On top of a forklift's lift ram sits a steel crosshead with a chain sheave at each side. Each sheave turns on one of these pins, which stands out from the crosshead. Distances are from the crosshead's middle, in mm.

- The crosshead is 68 wide, with a 25.00 bore right across it. A vertical screw passes through its middle in a 13.5 hole and crosses that bore.
- The sheave's bearing is 25 by 47 by 30, centred at 50. Its inner ring stands still and must be held endways. The outer parts must not rub on the crosshead.
- At relief pressure each sheave is pulled down with 17.7 kN.
- A guard's inner face is at 73.
- The bearing must be replaceable. The pin may stay in the crosshead for good.
- 300 a year.

One long pin through both sheaves would cut across the vertical screw, so each side gets its own stub. The seat can reach 26 mm into the crosshead, which leaves just over 1 mm to the screw's hole. It is turned to 25.05 mm and pressed into the 25.00 bore.

At the crosshead's face the lever to the bearing's centre is 16 mm, so the pin bends with 17.7 kN × 16 mm = 283 Nm. Over a 25 mm section that is 184 MPa, and much of it returns at every laden lift. I take 42CrMo4 for its fatigue strength.

The bearing starts 1 mm outside the crosshead. A collar 1 mm thick and 31 mm across fills that gap. It stops the pin at its depth when pressed in, and touches only the bearing's inner ring. A circlip groove after the 30 mm bearing seat holds the other side, so the bearing comes off without disturbing the pin. The end is at 70, clear of the guard.

All diameters are turned in two chuckings, then blackened.

The part in CadQuery (millimetres):

```python
"""Sheave pin. z = 0 is the crosshead's side face, 34 from its middle, and +Z points outward to the sheave."""

import cadquery as cq

CHAIN_X = 50
CROSSHEAD = (68, 60)
SHEAVE_BEARING = (25, 47, 30)
PIN_SEAT = 26


def profile(*points):
    """A half section through (diameter, z), to be revolved about Z."""
    return cq.Workplane("XZ").polyline([(d / 2, z) for d, z in points]).close()


SHEAVE_GAP = CHAIN_X - SHEAVE_BEARING[2] / 2 - CROSSHEAD[0] / 2

d, end = SHEAVE_BEARING[0], SHEAVE_GAP + SHEAVE_BEARING[2]
pin = profile(
    (0, -PIN_SEAT),
    (d - 1, -PIN_SEAT),
    (d + 0.05, 1 - PIN_SEAT),
    (d + 0.05, 0),
    (31, 0),
    (31, SHEAVE_GAP),
    (d, SHEAVE_GAP),
    (d, end),
    (23.9, end),  # DIN 471 groove
    (23.9, end + 1.3),
    (d, end + 1.3),
    (d, end + 4.5),
    (d - 1, end + 5),
    (0, end + 5),
).revolve(360, (0, 0, 0), (0, 1, 0))

result = pin
```
